A robot's left knee has two side plates with a thigh motor above and a shin motor below. This frame joins the plates and takes two levelling rods at the back. Datum: the robot's mid-plane x = 0 (x outward), the plane of the two motor shafts y = 0 (y rearward), halfway between them z = 0; mm.
- Plates: inner faces at x 9.2 and 38.3. M2 screws through both at y −5 and 2.5, z 0. Both motors' torque reaches the frame through the outer plate, 210 N mm each at stall.
- Shafts at z ±15. The motors' tabs, x 28 to 30.5, sweep a radius of 12.1 about them.
- Upper rod: pivot at y 32.5, z −2.7, spacer seat at x 6.3, screw driven from inside.
- Lower rod: pivot at y 29, z 0, spacer seat at x 20.3, screw driven from outside. M2×8 on 3 mm spacers.
- Rod force: up to 9 N, along z.
- The shin motor's lead, three 1.2 mm cores, passes up through the frame at about x 17, y 2.5. Its plug, 7.6 × 2.5 mm, must go through first.
- Guard: two M2 pilots from the front, at x 17.8 and 27.3, z 0. None is fitted so far.
- 50 a year.

The motors' tabs sweep to 15 − 12.1 = 2.9 mm from the middle plane. So the frame is flat and 5 mm thick, 2.5 mm each way.

Seen from above it is a triangle with a window: a front bar between the plates, and two members that run back to the rods. A rod's 9 N at about 34 mm bends the inner member, 5.6 × 5 mm, with 9 × 34 / 23 = 13 MPa if it carries all of it.

Screws alone could let the plates slip under motor torque. A tenon at each end, 11.6 × 5 mm and 0.8 mm high, keys the frame into them.

The upper rod's pivot lies 2.7 mm below the middle, so a 5.6 mm boss carries its screw and stands out below the frame. Both rod pilots are 6 mm deep, for 5 mm of screw.

The frame is printed in PETG on its flat top face, boss upward. Its layers then lie along the members, in the direction of the bending stress. Two more pilots go through the front bar.

The part in FreeCAD (millimetres):

```python
"""Left knee frame."""

import FreeCAD as App
import Part
from FreeCAD import Vector

SERVO_H = 28.5
FIT = 0.2
GAP = 0.3
LEAD_IN = 0.3
KNUCKLE_SPACER = 7
IDLE_IN, DRIVE_IN = -GAP, SERVO_H + GAP
PILOT = 1.6
TENON_H = 0.8
LEG_Y, HIP_PIVOT_Z, LINK, KNEE_H, LEG_SERVO_X = -22, 87.5, 24, 30, 9.5
THIGH_Z = HIP_PIVOT_Z - LINK
KNEE_Z = THIGH_Z - KNEE_H / 2
UPPER_ROD = (10.5, 69.8)
LOWER_ROD = (7, 48.5)
ROD_BOSS = 2.8
ROD_BOSS_L = 7
ROD_PILOT_L = 6
LUG_T = 3
LUG_PAD = 1
LUG_IN = LEG_SERVO_X - FIT
PAD_FACE = LUG_IN + LUG_PAD
LUG_OUT = PAD_FACE + KNUCKLE_SPACER
LEG_IN, LEG_OUT = LUG_IN - LUG_T, LUG_OUT + LUG_T
KNEE_T = 5
KNEE_FRONT = -7.5
KNEE_REAR = 6.5
KNEE_SCREWS = (-5, 2.5)
GUARD_HOLES = (17.8, 27.3)
KNEE_TAIL, KNEE_MEMBER = 25, 4.6
KNEE_TENON_Y, KNEE_TENON = -1, (11.6, KNEE_T)  # keys the frame into both plates; the outer one takes both motors' torque
KNEE_WINDOW = [(14.8, -2.5), (32, -2.5), (32, 4.5), (16.5, 24), (14, 24)]
X, Y, Z = Vector(1, 0, 0), Vector(0, 1, 0), Vector(0, 0, 1)


def both(half):
    return -half, half


def prism(span, corners):
    """An outline drawn across the z axis, extruded along it over the span."""
    points = [Vector(x, y, span[0]) for x, y in corners]
    outline = Part.makePolygon(points + points[:1])
    return Part.Face(outline).extrude(Z * (span[1] - span[0]))


def bore(at, way, d, depth, lead=LEAD_IN):
    """A hole from a face inward, with a lead-in at its mouth."""
    hole = Part.makeCylinder(d / 2, depth, at, way)
    if lead:
        hole = hole.fuse(Part.makeCone(d / 2 + lead, d / 2, lead, at, way))
    return hole


def tenon(face, way, size):
    """A low key with a chamfered tip, standing on a face."""
    width, height = size
    tip = face + way * TENON_H
    key = Part.makeBox(TENON_H, width, height, Vector(min(face, tip), KNEE_TENON_Y - width / 2, -height / 2))
    return key.makeChamfer(LEAD_IN, [e for e in key.Edges if abs(e.CenterOfMass.x - tip) < 1e-6])


def make_left_knee_frame():
    inner, outer = LEG_SERVO_X + IDLE_IN, LEG_SERVO_X + DRIVE_IN
    upper, lower = (UPPER_ROD[0] - LEG_Y, UPPER_ROD[1] - LINK - KNEE_Z), (LOWER_ROD[0] - LEG_Y, LOWER_ROD[1] - KNEE_Z)
    back = upper[0] + ROD_BOSS

    frame = prism(both(KNEE_T / 2), [(inner, KNEE_FRONT), (outer, KNEE_FRONT), (outer, KNEE_REAR), (LEG_OUT, KNEE_TAIL), (LEG_OUT, back), (LEG_IN, back), (LEG_IN, KNEE_TAIL + KNEE_MEMBER), (inner, KNEE_TAIL)])
    front = [e for e in frame.Edges if abs(e.CenterOfMass.y - KNEE_FRONT) < 1e-6 and e.BoundBox.XLength > 1]
    frame = frame.makeChamfer(0.6, front)

    window = prism(both(KNEE_T / 2), KNEE_WINDOW)
    window = window.makeFillet(1, [e for e in window.Edges if e.BoundBox.ZLength > 1])
    frame = frame.cut(window)

    rod_boss = Part.makeCylinder(ROD_BOSS, ROD_BOSS_L, Vector(LEG_IN, *upper), X)
    frame = frame.fuse([tenon(inner, -1, KNEE_TENON), tenon(outer, 1, KNEE_TENON), rod_boss]).removeSplitter()

    holes = [
        bore(Vector(LEG_IN, *upper), X, PILOT, ROD_PILOT_L, FIT),
        bore(Vector(LEG_OUT, *lower), -X, PILOT, ROD_PILOT_L, FIT),
    ]
    for y in KNEE_SCREWS:
        holes.append(bore(Vector(inner - TENON_H, y, 0), X, PILOT, 5, FIT))
        holes.append(bore(Vector(outer + TENON_H, y, 0), -X, PILOT, 5.8, FIT))
    for x in GUARD_HOLES:
        holes.append(bore(Vector(x, KNEE_FRONT, 0), Y, PILOT, KNEE_T + 1, 0))  # runs out into the window
    return frame.cut(holes).removeSplitter()


result = make_left_knee_frame()
Part.show(result)
```
